- Holds the hinge on which a driven thumb bends by 60°.
- Datum: hinge axis along y at the origin; thumb toward +x.
- Thumb between the cheeks: 14.6 mm over its bushes, on a 3.5 mm pin.
- Gear sector: 4 mm wide, flat back at x = −5.8, held by a countersunk M2 × 5 screw on the x axis, from behind. Tooth force 180 N at stall.
- Carrier behind: flat face at x = −8.2, with M2 threads at y = ±4.8, z = 1. Their screws go in from the hinge's side and must not stand in the sector's way.
- Wires: a 2.8 mm soft sleeve through the back at y = −3.2, z = −4.8, to be gripped.
- Washer under the pin's screw on the +y side: 7.4 mm diameter, 0.4 mm thick, to lie flush.
- The thumb's soft cover leaves a radius of 8.6 mm free round the hinge.
- Stop: 1° past the closed pose, a spur on the thumb meets the back wall at x = −5.8, y = 2.1 to 4.5, z = −4.4 to −3.2. The wall stays flat there.
- One per hand, 200 a year.

The thumb's cover sweeps round this part, so its nose is a half circle of 8.2 mm radius about the hinge, 0.4 mm clear of the cover at every angle. The outer edges are rounded to 1 mm, because fingers and glove touch them.

It is milled from aluminium 7075-T6: outline, edges and recess first, while the block is solid, then the gap. The gap is 14.8 mm for the 14.6 mm over the bushes, and the cheeks are 1.3 mm thick. The washer's recess thins one to 0.9 mm, where half of 180 N gives 90 / (3.5 × 0.9) = 29 MPa at the pin.

The back wall is 2.4 mm thick. Both carrier screws are countersunk from inside, so the sector's flat back has a clear seat, and the sector's own screw is countersunk from behind, so the carrier's face stays flat. A 2.5 mm hole grips the wires' sleeve. The recess is 7.8 mm across, with a small nose at one side.

The part in CadQuery (millimetres):

```python
"""Thumb fork."""

import math
import cadquery as cq

CLEAR = {1.6: 1.7, 2: 2.2, 2.2: 2.4, 2.5: 2.7}
PIN_D = 3.5
CHEEK_IN, CHEEK_OUT = 7.4, 8.7
BACK_IN = -5.8
THUMB_SECTOR_SCREW_L, THUMB_SECTOR_SCREW_X = 5, -8  # countersunk; the top of its head
LEAD_HOLE_D = 2.5
THUMB_FORK_R, THUMB_FORK_EDGE = 8.2, 1  # the nose's radius about the hinge, and the rounding of the outer edges
WASHER_T = 0.4
RECESS_D = 7.8
RECESS_NOSE = 4
RECESS_NOSE_R = 1
RECESS_ANGLE = 130
FORK_SCREW_Y = 4.8
FORK_SCREW_Z = 1
FORK_SCREW_HEAD = 4.5
FORK_LEAD = (-3.2, -4.8)


def clevis():
    """The solid to cut from a piece to open it into two cheeks, with the pin's bore and a way for the lead."""
    gap = cq.Workplane("XY", origin=(BACK_IN, 0, 0)).box(30, 2 * CHEEK_IN, 30, centered=(False, True, True))
    pin = cq.Workplane("XZ").circle(PIN_D / 2).extrude(15, both=True)
    lead = (
        cq.Workplane("YZ", origin=(-THUMB_FORK_R, 0, 0))
        .center(*FORK_LEAD)
        .circle(LEAD_HOLE_D / 2)
        .extrude(THUMB_FORK_R)
    )
    return gap.union(pin).union(lead)


def recess():
    """The washer's recess, with a nose that points along RECESS_ANGLE."""
    r = RECESS_D / 2
    a = math.acos((r - RECESS_NOSE_R) / RECESS_NOSE)
    c, s = math.cos(a), math.sin(a)
    return (
        cq.Workplane("XZ", origin=(0, CHEEK_OUT, 0))
        .transformed(rotate=(0, 0, RECESS_ANGLE))
        .moveTo(r * c, r * s)
        .threePointArc((-r, 0), (r * c, -r * s))
        .lineTo(RECESS_NOSE + RECESS_NOSE_R * c, -RECESS_NOSE_R * s)
        .threePointArc((RECESS_NOSE + RECESS_NOSE_R, 0), (RECESS_NOSE + RECESS_NOSE_R * c, RECESS_NOSE_R * s))
        .close()
        .extrude(WASHER_T)
    )


fork = (
    cq.Workplane("XZ")
    .moveTo(-THUMB_FORK_R, -THUMB_FORK_R)
    .lineTo(0, -THUMB_FORK_R)
    .threePointArc((THUMB_FORK_R, 0), (0, THUMB_FORK_R))
    .lineTo(-THUMB_FORK_R, THUMB_FORK_R)
    .close()
    .extrude(CHEEK_OUT, both=True)
    .edges("|X or %CIRCLE")
    .fillet(THUMB_FORK_EDGE)
    .cut(clevis())
    .cut(recess())
)
fork = (
    fork.copyWorkplane(cq.Workplane("YZ", origin=(BACK_IN, 0, 0)))
    .pushPoints([(-FORK_SCREW_Y, FORK_SCREW_Z), (FORK_SCREW_Y, FORK_SCREW_Z)])
    .cskHole(CLEAR[2], FORK_SCREW_HEAD, 90, depth=THUMB_FORK_R + BACK_IN)  # ISO 10642 M2
)

# the sector's screw, from behind, its head sunk below the back
screw_plane = cq.Workplane("ZY", origin=(THUMB_SECTOR_SCREW_X, 0, 0))
fork = fork.cut(screw_plane.circle(FORK_SCREW_HEAD / 2).extrude(THUMB_SECTOR_SCREW_L))
fork = (
    fork.copyWorkplane(cq.Workplane("ZY", origin=(THUMB_SECTOR_SCREW_X, 0, 0)))
    .pushPoints([(0, 0)])
    .cskHole(CLEAR[2], FORK_SCREW_HEAD, 90, depth=THUMB_SECTOR_SCREW_L)
)

result = fork
```
